Three live or earthed bars lie in the back of a six-way outlet body, and this part shuts them in. Each unit has two, so 40,000 are needed yearly.

Datum: the body's rear rim, x along the body from its middle, y up. The rim is 137 x 23 mm, with 5.8 mm screw bosses at x -49.7, -1.7 and 46.3, y ±13.6, for 2.9 mm screws. The bars are 127 mm long and lie in 5 mm wide channels, centred at x/y -2/-7, -2/7 and 2/0. Their backs are 3 mm inside the rim. Contacts sit on each bar at ±12, ±36 and ±60 mm from its middle, and plugs push them rearward with about 10 N each.

One 6.3 x 0.8 mm tab per bar comes out at x/y 22/-5.1, 22/8.9 and 26/1.9 and ends 10.3 mm behind the rim. Insulated receptacles cover 8 mm of it. 230 V, up to 45 °C indoors.

It must insulate, resist flame and stay stiff, so it is moulded in flame-retardant PA6-GF30.

The plate follows the rim and its six bosses, so every channel is covered. It is 1.8 mm thick. The receptacles need 8 of the 10.3 mm of tab, so anything over 2.3 mm would keep them from going fully home.

Six ribs per bar, 3 mm high and 1.2 mm wide, reach in to the bar's back. Each is 19.2 mm long and lies behind one contact, so a plug's push goes straight into the lid. The ribs run along the middle of the bar and pass 0.7 mm beside the tab slots.

The slots are 6.7 x 1.2 mm, 0.2 mm clear of the tab all round. The screw holes are 3.3 mm for 2.9 mm screws. Everything opens front to back, so a plain two-part mould makes it.

CAD program (CadQuery, mm):

```python
"""Bank lid. The body's rear rim lies at z = -22.5 (LID_Z), and z points to the front, toward the plugs."""

import cadquery as cq

FLANGE = 3
NOSE_H = 18
WALL = 1.2
FLOOR_Z = FLANGE - NOSE_H
BACK_Z = FLOOR_Z - 1.5  # the bus bars bear here when a plug is drawn
BAR_Z = BACK_Z - 3  # and here on the lid's ribs when it goes in
LID_Z = BAR_Z - 3
LID_T = 1.8
LID_HOLE = 3.3
BOSS = 5.8
PITCH = 24
WAYS = 6
POLE = 7
OUTLETS = [(i - (WAYS - 1) / 2) * PITCH for i in range(WAYS)]
C13_PINS = [(-2, -POLE), (-2, POLE), (2, 0)]
CORE_X = 10.3
CORE_Y = 13.6
FENCE = (137, 23)
BANK_CORES = [(x + CORE_X, y) for x in OUTLETS for y in (CORE_Y, -CORE_Y)]
BANK_SCREWS = BANK_CORES[0::4] + BANK_CORES[1::4]
STRIP = 0.8
LEAF_SPAN = 3.8
TAB_W = 6.3
TAB_Y = LEAF_SPAN / 2
BUS_BAR = dict(ends=(-63.5, 63.5), tab=PITCH)

screws = BANK_SCREWS
seats = C13_PINS
ends = BUS_BAR["ends"]
tab = BUS_BAR["tab"]
ribs = WAYS

length = (ends[1] - ends[0]) / ribs
rib_centres = [(x + ends[0] + (i + 0.5) * length, y) for x, y in seats for i in range(ribs)]
tab_slots = [(x + tab, y + TAB_Y) for x, y in seats]

lid = (
    cq.Workplane("XY", origin=(0, 0, LID_Z))
    .rect(*FENCE)
    .extrude(-LID_T)
    .edges("|Z")
    .fillet(1)
    .pushPoints(screws)
    .circle(BOSS / 2)
    .extrude(-LID_T)
    .pushPoints(rib_centres)
    .slot2D(length - 2, WALL)
    .extrude(BAR_Z - LID_Z)
    .pushPoints(screws)
    .circle(LID_HOLE / 2)
    .cutBlind(-LID_T)
    .pushPoints(tab_slots)
    .rect(TAB_W + 0.4, STRIP + 0.4)
    .cutBlind(-LID_T)
)

result = lid
```
